This piece joins a heat press's control box to the column behind which it hangs, and draws heat from the relay inside the box. Take the box's lower front edge at mid-width as datum, y to the right and s up the front. Two 5 mm column plates meet the piece at y = ±32 to ±37. The box wall lies flat on its other side, with M4 nuts at (±58, 22) and (±58, 140). M4 screws from inside the box hold the relay at (0, 71.2) and (0, 118.8) and an earth wire at (23, 20). Leads pass at (6, 16) through a grommet with an 11 mm flange. The loaded box weighs under 3 kg and the relay gives off about 15 W. The piece should stay within the outline of the box's front wall, 148 mm wide and 175 mm high. We need 2,000 a year.

A flat plate does both jobs, since the box wall and relay need full contact. I choose 6 mm mild steel: the relay and earth screws thread straight into it, and 6 mm lets each M4 screw engage by more than its own diameter. It also spreads the relay's 15 W towards the column; the relay's temperature is still to be measured.

The size is 132 x 158 mm. That leaves 8 mm from the centres of the mounting holes to the side edges, and keeps the plate 8 mm inside the box's outline on each side. The mounting holes are 4.5 mm and stand 21 mm outside the column plates, where a screwdriver reaches them. A 14 mm hole clears the grommet's flange.

The plate is laser cut with its corners rounded to 5 mm. The small holes are drilled, three of them are tapped, and it is welded to the column before powder coating, with the threads masked.

The model, in CadQuery:

```python
"""Box plate."""

import cadquery as cq

CLEAR = {3: 3.4, 4: 4.5, 6: 6.6, 8: 9}
MOUNT, MOUNT_T, MOUNT_S, MOUNT_HOLES = (132, 158), 6, 81, [(y, s) for y in (-58, 58) for s in (22, 140)]  # y, and up the front
RELAY_S = 95
RELAY_PITCH = 47.6
RELAY_HOLES = [(0, RELAY_S + s * RELAY_PITCH / 2) for s in (-1, 1)]
LEAD_IN, LEAD_IN_D, FRAME_EARTH = (6, 16), 14, (23, 20)

plate = (
    cq.Workplane("XY")
    .center(0, MOUNT_S)
    .rect(*MOUNT)
    .extrude(MOUNT_T)
    .edges("|Z")
    .fillet(5)
)
for places, d in ((MOUNT_HOLES, CLEAR[4]), (RELAY_HOLES + [FRAME_EARTH], 4), ([LEAD_IN], LEAD_IN_D)):
    plate = plate.cut(cq.Workplane("XY").pushPoints(places).circle(d / 2).extrude(MOUNT_T))

result = plate
```
